Design the crank by which a micro servo lifts the forearm of a small teaching arm through a push rod.

From the servo's axis, the rod's pivot is at 35 mm. It is an M3 screw that turns in your part and threads into the rod, which lies flat against the side away from the servo. A one-armed horn also lies on that side. Its 7 mm hub comes through your part, and an M2 screw joins the two at 13 mm. Between the servo's boss and the horn's arm there is 3.7 mm. The rod lies at 25 to 150° to the crank, and its load in normal lifting is up to 2.6 N. If the arm is blocked, the servo stalls at 0.18 N m. It swings through about 110°, indoors, thousands of times a term. We need 50 a year.

At stall the rod pushes with 0.18 / 0.035 = 5.1 N when square to the crank, and with 5.1 / sin 25° = 12 N at its flattest angle, so a flat lever of 3 mm acrylic is enough, and it fits the 3.7 mm beside the servo. It comes off the laser finished apart from one thread.

The outline is two circles joined by tangents: 7 mm radius round the hub, 4.8 mm round the pivot. That leaves 3.4 mm of wall at the 7.2 mm hub hole and 3.2 mm at the pivot. The stress is highest at the horn screw's hole, about 2 MPa at stall, which acrylic carries for a long time.

The horn's M2 screw threads into the crank at 13 mm and takes 14 N at stall. The pivot hole is 3.2 mm, so the M3 screw turns in it without a bush. It will wear in time, and the crank is then simply cut again.

The part in CadQuery (millimetres):

```python
"""Elbow crank."""

from math import acos, cos, sin
import cadquery as cq

T = 3  # cast acrylic, from sheets gauged to within 0.15
PLAY = 0.2  # horn's hub in its hole, and screw in pivot hole
M3 = 3
M2 = 2
PIVOT = M3 + PLAY
HORN_HUB = 7
HORN_SCREW = 13
CRANK = 35
EYE_R = 4.8
HUB_R = 7


def taper(ra, rb, length):
    """Two circles and the tangents between them."""
    lean = acos((ra - rb) / length)
    x, y = cos(lean), sin(lean)
    return (
        cq.Workplane("XY")
        .moveTo(ra * x, ra * y)
        .threePointArc((-ra, 0), (ra * x, -ra * y))
        .lineTo(length + rb * x, -rb * y)
        .threePointArc((length + rb, 0), (length + rb * x, rb * y))
        .close()
    )


result = (
    taper(HUB_R, EYE_R, CRANK)
    .moveTo(CRANK, 0).circle(PIVOT / 2)
    .moveTo(0, 0).circle((HORN_HUB + PLAY) / 2)
    .moveTo(HORN_SCREW, 0).circle(M2 / 2)
    .extrude(T)
)
```
